A thumb presses this lever to lift the clamp blade of a curling head, 100,000 of which are built a year. Taking the 3 mm hinge pin as datum, the ears that hold it stand 18.2 mm apart, the barrel's axis is 14.5 mm inward with a collar of 11.95 mm radius round it, which between the ears stops 5.9 mm above the pin and leaves the barrel bare at 9.5 mm radius, the aluminium blade's flat tang, 13 mm wide and 1.2 mm thick with a 3 mm hole, enters 7 to 9 mm above the pin, a spring's coil, 10.5 mm across and 12.8 mm long, lies round the pin with its centre 2 mm outward, sunk about 0.7 mm into the collar, and its round heel pushes with up to about 27 N from below at 14 mm outward, and the thumb lands about 32 mm outward and 29 mm below. Travel is 20°, ended by two fixed ribs, 7.4 mm apart between centres, whose end faces lie 8 mm outward and can be loaded from 6 to 10.5 mm below the pin; the thumb may push 70 N, and warm air passes nearby.

Moulding the lever round the blade's tang makes the joint without fasteners: PA6-GF30 runs through the tang's hole and covers it by about 1 mm or more on both faces. Two horns at the front carry the edges of the blade's root.

The section is a channel with 1.8 mm cheeks, open below, so the core draws out and the spring has room. It is 17.8 mm wide at the front and tapers toward the thumb, which leaves at least about 0.2 mm a side between the ears. The cheeks are cut back at the front to clear the collar.

Two gussets meet the fixed ribs. A 70 N push acts 35 mm from the pin; less the spring's share, it puts about 260 N on their toes, or 20 MPa over 13 mm². The toes are cut to lie flat on the ribs at 20°. A dish 0.6 mm deep locates the thumb.

The model, in FreeCAD:

```python
"""Lever. Its origin is the middle of the pivot; it is drawn shut, with room for the tang."""

import FreeCAD as App
import Part
from FreeCAD import Vector
from math import cos, radians, sin, sqrt, tan

BORE_DRAFT = 0.6
CUP_H = 32
COLLAR_Z = 37
CRADLE_Y = 3.7  # the two fixed ribs, which are the cradle of the spring's coil
STOP_X, STOP_TOP, STOP_RELIEF = -22.5, 41.5, 0.8  # their ends stop the lever
PIN_X, PIN_Z, PIN_D = -14.5, 47.5, 3
LEVER_HOLE = PIN_D + 0.2
FULL_OPEN = 20
BLADE_T, BLADE_R = 1.2, 9.65
BLADE_W, ROOT_W, TAPER_Z, ROOT_Z = 15.4, 13, 69.5, 57.8  # across its inner face
TANG_L, TANG_END, TANG_BEND, TANG_ANGLE = 9, 19.5, 1.5, 85  # as wide as the root, moulded into the lever
TANG_HOLE, TANG_HOLE_R = 3, 15.5
FRONT_X, LEVER_W, LEVER_TAPER, LEVER_L, LEVER_EDGE, LEVER_WALL = 4.8, 17.8, 1.2, 41.4, 1.1, 1.8
BACK = [(FRONT_X, 10.7), (-3.7, 9.9), (-11, 7.8), (-17.5, 3.8), (-23, -4), (-28, -15.5), (-32.5, -32), (-34.5, -43)]
BELLY = [(FRONT_X, -4), (-3, -7.3), (-10.5, -10.3), (-16, -13.6), (-20.2, -18.6), (-24, -25.5), (-27.4, -33.5), (-31, -43)]
ROOF = [(FRONT_X, 6.4), (-4, 6), (-11, 5), (-16.2, 2.2), (-21.2, -4.9), (-26, -16.2), (-30.4, -32.5), (-32.5, -43)]
PAD_AT, PAD_LEAN, PAD_FLAT, PAD_R, PAD_DEPTH = (-31.7, -28.7), 13.5, 10, 26, 0.6
SADDLE = [(FRONT_X, -7.7), (6.2, -7.6), (6.2, 7.6), (FRONT_X, 7.7)]  # its plan
LEDGE_H = 2.2  # the saddle's foot runs the lever's full width, and takes the gate
CHEEK_FRONT = [(FRONT_X, ROOF[0][1]), (4.2, 4.5), (4.2, 0), (1.8, -6.5), (FRONT_X, -6.5)]  # clears the collar
RIB_T, RIB_Z = 1.3, -7.5  # two gussets that meet the cradle's ends


def slope(angle):
    return tan(radians(angle))


def side_view(points):
    """Points of a side view, in the lever's middle plane."""
    return [Vector(x, 0, z) for x, z in points]


def closed(points):
    return Part.makePolygon(points + points[:1])


def across_lever(wire):
    """An outline of the side view, extruded to well past both sides of the lever."""
    return Part.Face(wire).extrude(Vector(0, 2 * LEVER_W, 0)).translated(Vector(0, -LEVER_W, 0))


def blade_core():
    """What the blade's root and tang wrap around, as wide as they are."""
    bend, angle = TANG_BEND + BLADE_T, radians(TANG_ANGLE)

    def on_bend(a):
        return (BLADE_R + bend * (1 - cos(a)), ROOT_Z - bend * sin(a))

    x, z = on_bend(angle)
    tip = (x + TANG_L * sin(angle), z - TANG_L * cos(angle))
    arc = Part.Arc(*side_view([(BLADE_R, ROOT_Z), on_bend(angle / 2), (x, z)])).toShape()
    lines = Part.makePolygon(side_view([
        (x, z),
        tip,
        (tip[0], PIN_Z),
        (0, PIN_Z),
        (0, TAPER_Z + 1),
        (BLADE_R, TAPER_Z + 1),
        (BLADE_R, ROOT_Z),
    ]))
    profile = Part.Face(Part.Wire([arc, *lines.Edges]))
    core = profile.revolve(Vector(0, 0, 0), Vector(0, 0, 1), 360)

    half = [(ROOT_W / 2, PIN_Z), (ROOT_W / 2, ROOT_Z), (BLADE_W / 2, TAPER_Z)]
    points = half + [(-y, z) for y, z in reversed(half)]
    outline = Part.Face(closed([Vector(0, y, z) for y, z in points]))
    return core.common(outline.extrude(Vector(-TANG_END, 0, 0)))


def make_blade():
    """The blade's root and tang, about the barrel's axis, at the height that they have when shut.

    Their edges are square to the sheet.
    """
    curved = (Part.Cylinder, Part.Toroid, Part.Cone)
    inner = [face for face in blade_core().Faces if isinstance(face.Surface, curved)]
    first, *others = [face.makeOffsetShape(BLADE_T, 1e-6, fill=True) for face in inner]
    # the lever's plastic runs through this hole
    hole = Part.makeCylinder(TANG_HOLE / 2, 2 * TANG_L, Vector(-TANG_HOLE_R, 0, ROOT_Z - TANG_L))
    return first.multiFuse(others).cut(hole)


def lever_plan(inset):
    """The lever's width and round end, tapering from its front face to the thumb."""
    length = LEVER_L + FRONT_X
    front, back = FRONT_X + 1, FRONT_X + 1 - length
    wide = LEVER_W / 2 - inset
    narrow = wide - length * slope(LEVER_TAPER)
    end_z = LEVER_W / 2 - LEVER_L  # the middle of the round end

    half = closed([
        Vector(front, 0, end_z),
        Vector(front, wide, end_z),
        Vector(back, narrow, end_z),
        Vector(back, 0, end_z),
    ])
    round_end = Part.Face(half).revolve(Vector(0, 0, end_z), Vector(-1, 0, 0), 180)
    whole = closed([
        Vector(front, -wide, end_z),
        Vector(front, wide, end_z),
        Vector(back, narrow, end_z),
        Vector(back, -narrow, end_z),
    ])
    return Part.Face(whole).extrude(Vector(0, 0, -2 * end_z)).fuse(round_end)


def under(curve):
    """All that lies under a curve of the lever's side view."""
    spline = Part.BSplineCurve()
    spline.interpolate(side_view(curve))
    lines = Part.makePolygon(side_view([curve[-1], (FRONT_X, curve[-1][1]), curve[0]]))
    return across_lever(Part.Wire([spline.toShape(), *lines.Edges]))


def lever_outside():
    outside = under(BACK).common(lever_plan(0))
    back = next(face for face in outside.Faces if isinstance(face.Surface, Part.SurfaceOfExtrusion))
    edges = [edge for edge in back.Edges if edge.CenterOfMass.x < FRONT_X - 0.01]
    outside = outside.makeFillet(LEVER_EDGE, edges)
    # the thumb's dish
    lean = radians(PAD_LEAN)
    across = Vector(cos(lean), 0, -sin(lean))
    origin = Vector(PAD_AT[0], 0, PAD_AT[1]) + across * (PAD_DEPTH - PAD_R)
    end, mid = PAD_FLAT / 2, PAD_R / sqrt(2)
    low = side_view([(0, -end - PAD_R), (-mid, -end - mid), (-PAD_R, -end)])
    high = side_view([(-PAD_R, end), (-mid, end + mid), (0, end + PAD_R)])
    profile = Part.Wire([
        Part.Arc(*low).toShape(),
        Part.makeLine(low[-1], high[0]),
        Part.Arc(*high).toShape(),
        Part.makeLine(high[-1], low[0]),
    ])
    dish = Part.Face(profile).revolve(Vector(0, 0, 0), Vector(0, 0, 1), 360)
    dish.Placement = App.Placement(origin, App.Rotation(Vector(0, 1, 0), PAD_LEAN))
    return outside.cut(dish)


def gusset(y):
    grown = 2 * LEVER_L * slope(BORE_DRAFT)
    middle_z = RIB_Z + LEVER_W / 2

    def section(x, width, height):
        return closed([
            Vector(x, y - width / 2, middle_z - height / 2),
            Vector(x, y + width / 2, middle_z - height / 2),
            Vector(x, y + width / 2, middle_z + height / 2),
            Vector(x, y - width / 2, middle_z + height / 2),
        ])

    sections = [section(0, RIB_T, LEVER_W), section(-LEVER_L, RIB_T + grown, LEVER_W + grown)]
    return Part.makeLoft(sections, True, True)


def lever_underside():
    """The hollow between the cheeks and all below them, less the two gussets."""
    # at full opening their toes lie flat on the cradle's ends
    toe = [(STOP_X + (z - COLLAR_Z) * slope(BORE_DRAFT), z) for z in (CUP_H, STOP_TOP)]
    back = STOP_X - STOP_RELIEF
    outline = toe + [(back, STOP_TOP + STOP_RELIEF), (back, TAPER_Z), (0, TAPER_Z), (0, CUP_H)]
    cradle = (
        across_lever(closed(side_view(outline)))
        .translated(Vector(-PIN_X, 0, -PIN_Z))
        .rotated(Vector(0, 0, 0), Vector(0, 1, 0), FULL_OPEN)
    )
    cheek_front = across_lever(closed(side_view(CHEEK_FRONT)))
    return (
        under(ROOF)
        .common(lever_plan(LEVER_WALL))
        .fuse(under(BELLY))
        .fuse(cheek_front)
        .removeSplitter()
        .cut(gusset(-CRADLE_Y).cut(cradle))
        .cut(gusset(CRADLE_Y).cut(cradle))
    )


def lever_saddle():
    """Two horns on the lever's front that carry the edges of the blade's root."""
    foot_z = ROOF[0][1]
    ledge_w = LEVER_W - 0.1
    ledge = Part.makeBox(SADDLE[1][0] - FRONT_X, ledge_w, LEDGE_H, Vector(FRONT_X, -ledge_w / 2, foot_z))
    barrel = Part.makeCylinder(BLADE_R + BLADE_T / 2, LEVER_L, Vector(-PIN_X, 0, 0))
    plan = Part.Face(closed([Vector(x, y, foot_z) for x, y in SADDLE]))
    horns = plan.extrude(Vector(0, 0, BACK[0][1] - foot_z))
    return horns.fuse(ledge).removeSplitter().cut(barrel)


pivot = Part.makeCylinder(LEVER_HOLE / 2, 2 * LEVER_W, Vector(0, -LEVER_W, 0), Vector(0, 1, 0))

lever = (
    lever_outside()
    .cut(lever_underside())
    .fuse(lever_saddle())
    .removeSplitter()
    .cut(pivot)
    .cut(make_blade().translated(Vector(-PIN_X, 0, -PIN_Z)))
    .removeSplitter()
)

result = lever
Part.show(result)
```
